Job: join a soft suction cup to the underside of a gripper's base plate, pass its air, and hold a dust filter. Z 0 is the plate's underside, with Z up into the plate.

- Plate port: smooth mouth 17 mm across to Z 2.4, then G3/8 thread to Z 10. The seal is an O-ring of 14.5 x 1.5 mm in the mouth.
- Cup neck: top face at Z -2.5, bore 9.5 mm for 5 mm, then a recess 13 mm across and 3.1 mm deep. The cup stretches on by hand and must stay on at 48 N.
- Filter: a rimmed disc, 12 mm across and 0.8 mm thick, on the plate side of the air way.
- Tightened to 2 Nm from below with a 6 mm hexagon key, cup removed.
- Dusty air, up to 60% vacuum.
- 10,000 a year.

Everything here lies on one axis, so it is turned from 6061 bar. The lathe's second spindle then takes it by the flange, the hexagon is broached from the barb's end, and the drill goes through again to clear the chips. The load is small: 48 N on the stem's 47 mm² is about 1 MPa.

A flange of 19 x 2.5 mm stops on the plate and sets the height. Above it the shank is relieved to 14.6 mm, which leaves the O-ring 1.2 mm in the 17 mm mouth and squeezes its 1.5 mm cord by a fifth. The thread ends at Z 9.5, inside the port.

Below, a 10 mm stem fills the cup's 9.5 mm bore. A 13 mm barb with a square back holds the neck, and its tapered nose lets the cup stretch on.

The 6 mm hexagon runs right through the stem, so the key's socket is also the air way. Above it a round hole of 6.1 mm, 29 mm², leads on to an 11 mm bore. The filter presses into a seat of 11.92 mm.

If the hexagon ran on to the bore, one chucking would do, but nothing would stop the key: 18.7 mm in, it would meet the filter, and could pierce it or push it out into the plate. So the hexagon ends at Z 0, 10 mm in. The key is wider across its corners than the round hole, and stops on the hole's edge, 8.7 mm short of the filter.

The part in FreeCAD (millimetres):

```python
"""Cup fitting."""

import math

import FreeCAD as App
import Part
from FreeCAD import Vector

G38 = 16.66
GLAND = 1.2  # radial room of an O-ring in a bore
FLANGE_D, FLANGE_T = 19, 2.5
STEM_D, STEM_L, BARB_D, BARB_L = 10, 5, 13, 2.5
PORT_SEAL_D = 17
PORT_SEAL_L = 2.4
FITTING_L, FITTING_BORE, FITTING_BORE_L, FITTING_KEY = 9.5, 11, 7, 6  # a short G3/8 stud with a 6 mm socket
MESH_D, MESH_T, MESH_PRESS = 12, 0.8, 0.08  # the seat is bored so much under the filter disc


def make_cup_fitting():
    """The flange bears on z = 0; the G3/8 thread points up and the barb down."""
    relief, tip = PORT_SEAL_D / 2 - GLAND, -FLANGE_T - STEM_L - BARB_L
    points = [
        (0, tip), (STEM_D / 2, tip), (BARB_D / 2, tip + BARB_L - 0.5), (BARB_D / 2, tip + BARB_L), (STEM_D / 2, tip + BARB_L),
        (STEM_D / 2, -FLANGE_T), (FLANGE_D / 2, -FLANGE_T), (FLANGE_D / 2, 0), (relief, 0), (relief, PORT_SEAL_L),
        (G38 / 2, PORT_SEAL_L), (G38 / 2, FITTING_L - 1), (G38 / 2 - 1, FITTING_L), (0, FITTING_L), (0, tip),
    ]
    profile = Part.Face(Part.makePolygon([Vector(x, 0, z) for x, z in points]))
    fitting = profile.revolve(Vector(0, 0, 0), Vector(0, 0, 1), 360)

    fitting = fitting.cut(Part.makeCylinder(FITTING_BORE / 2, FITTING_BORE_L, Vector(0, 0, FITTING_L - FITTING_BORE_L)))
    fitting = fitting.cut(Part.makeCylinder((MESH_D - MESH_PRESS) / 2, MESH_T, Vector(0, 0, FITTING_L - MESH_T)))
    fitting = fitting.cut(Part.makeCylinder(FITTING_KEY / 2 + 0.05, FITTING_L - tip, Vector(0, 0, tip)))

    corner = FITTING_KEY / 2 / math.cos(math.pi / 6)
    hexagon = Part.makePolygon(
        [Vector(corner * math.cos(i * math.pi / 3), corner * math.sin(i * math.pi / 3), 0) for i in range(6)]
        + [Vector(corner, 0, 0)]
    )
    key = Part.Face(hexagon).extrude(Vector(0, 0, tip))
    return fitting.cut(key)  # the edge of the round hole above stops the key short of the filter


result = make_cup_fitting()
Part.show(result)
```
